Rear wall of a gas range, 1,000 a year. Datum: centreline, bottom edge, outer face; left as seen from the front.

- Side panels' edges lap the outer face beyond 550 mm, with 4 mm rivets at ±567, heights 40, 155, 459, 695.
- Worktop underside: 768.8 up; screws at ±450, 13.8 behind the face.
- Gas inlet, a hexagon 27.7 across corners, comes through from inside at 561 right, 607.7 up; screws 30 above and below.
- Mains parts outside, on M4 studs. Spark generator: 200 left, 563 up, studs 64 either side, six 8 mm outlets pointing inwards at 16 pitch. Terminals: 325 left, 563 up. Earth: 365 left, 583 up. Cover: 335 and 175 left, 515 and 611 up; its top edge is at 619.
- Switch leads: 12 mm grommet, 290 left, 581 up.
- Burners above the cupboard roof (524 up) need air for 28.5 kW.

Nearly everything here is a hole in the right place, so the panel is one 0.8 mm sheet of stainless 430, cut in one setting and then folded.

Air comes first. Burning 28.5 kW of gas takes about 28 m³ an hour. Three rows of eleven slots, 80 by 10 mm, give 25,700 mm² and an air speed near 0.3 m/s. They lie above the mains cover.

The top edge turns outwards 25 mm to take the worktop's screws, in 6 mm holes that allow for tolerance. This flange is only 1,092 mm wide, because it has to pass between the side panels' edges. The bottom edge turns in 15 mm for stiffness.

The inlet hole is 31 mm, which lets the hexagon through with 1.6 mm all round. One slot of 96 by 13 mm takes all six spark outlets. Eight 4.2 mm holes take M4 weld screws, so the mains parts can be fitted from outside.

The model, in CadQuery:

```python
"""Back panel. z = 0 is the floor, 105 below the panel's bottom edge; y = 0 is its outer face, and y points to the rear."""

from math import cos, radians, sin
import cadquery as cq

WIDTH = 1200
TOP = 875
BACK = 320
BASE = 105
T = 0.8
TOP_T = 1.2
SIDE_X = WIDTH / 2 - 2
INNER_X = SIDE_X - T
UNDER_TOP = TOP - TOP_T
REAR_RETURN = 48
LIP = 15
RIVET_HOLE = 4.2
FLOAT = 6
REAR_RIVET_X, POST_RIVETS = 567, (260, 564)
BACK_RIVETS = (145, 800)
TOP_SCREWS = [(x, BACK + 13) for x in (-450, 450)]
VENT, VENT_PITCH, VENTS = (80, 10), 100, 11
SLOPE = 28
KNOB_DOWN = 64
CREASE = (-293, 781)
INLET_X = 561
INLET_HOLE = 31
INLET_SCREW = 30
SADDLE = (0, 26, -74)
COVER_X = -255
MAINS_Z = 668
GENERATOR = (-200, MAINS_Z)
TERMINAL = (-325, MAINS_Z)
EARTH = (-365, MAINS_Z + 20)
GROMMET = (-290, MAINS_Z + 18)
GENERATOR_SCREW = 64
TOWER_PITCH = 16
GROMMET_HOLE = 12
COVER_STUDS = [(x, y) for x in (-80, 80) for y in (-48, 48)]
STUDS = [TERMINAL, *[(GENERATOR[0] + s * GENERATOR_SCREW, MAINS_Z) for s in (-1, 1)], *[(COVER_X + x, MAINS_Z - y) for x, y in COVER_STUDS]]


def facet(down, x=0):
    """The plane of the knob facet, so far down from its crease; z points to the cook."""
    s, c = sin(radians(SLOPE)), cos(radians(SLOPE))
    return cq.Plane((x, CREASE[0] - down * s, CREASE[1] - down * c), (1, 0, 0), (0, -c, s))


PIPE = facet(KNOB_DOWN).toWorldCoords(SADDLE)
INLET_SCREWS = [(INLET_X, PIPE.z + s * INLET_SCREW) for s in (-1, 1)]

# folded sheet: lip to the rear at the top, to the front at the base
folded = (
    cq.Workplane("YZ")
    .moveTo(-LIP, BASE)
    .lineTo(-2 * T, BASE)
    .tangentArcPoint((2 * T, 2 * T))
    .lineTo(0, UNDER_TOP - 2 * T)
    .tangentArcPoint((T, T))
    .lineTo(LIP + 10, UNDER_TOP - T)
    .lineTo(LIP + 10, UNDER_TOP)
    .lineTo(T, UNDER_TOP)
    .tangentArcPoint((-2 * T, -2 * T))
    .lineTo(-T, BASE + 2 * T)
    .tangentArcPoint((-T, -T))
    .lineTo(-LIP, BASE + T)
    .close()
    .extrude(SIDE_X - REAR_RETURN - 4, both=True)
)
sheet = (
    cq.Workplane("XZ", origin=(0, 0, (BASE + UNDER_TOP) / 2))
    .rect(2 * INNER_X - 4, UNDER_TOP - BASE - 6 * T)
    .extrude(T)
)

holes = (
    cq.Workplane("XZ")
    .pushPoints([(x, z) for x in (-REAR_RIVET_X, REAR_RIVET_X) for z in POST_RIVETS + BACK_RIVETS])
    .circle(RIVET_HOLE / 2)
    .pushPoints([(INLET_X, PIPE.z)])
    .circle(INLET_HOLE / 2)
    .pushPoints(INLET_SCREWS)
    .circle(FLOAT / 2)
    .pushPoints([GENERATOR])  # the spark generator's outlets reach through
    .slot2D(6 * TOWER_PITCH, 13)
    .pushPoints([GROMMET])
    .circle(GROMMET_HOLE / 2)
    .pushPoints([EARTH, *STUDS])
    .circle(RIVET_HOLE / 2)
    .extrude(T)
)
vents = (  # combustion air
    cq.Workplane("XZ", origin=(0, 0, 755))
    .rarray(VENT_PITCH, 20, VENTS, 3)
    .slot2D(*VENT)
    .extrude(T)
)
top_holes = (
    cq.Workplane("XY", origin=(0, 0, UNDER_TOP))
    .pushPoints([(x, y - BACK + T) for x, y in TOP_SCREWS])
    .circle(FLOAT / 2)
    .extrude(-T)
)

result = folded.union(sheet).cut(holes).cut(vents).cut(top_holes)
```
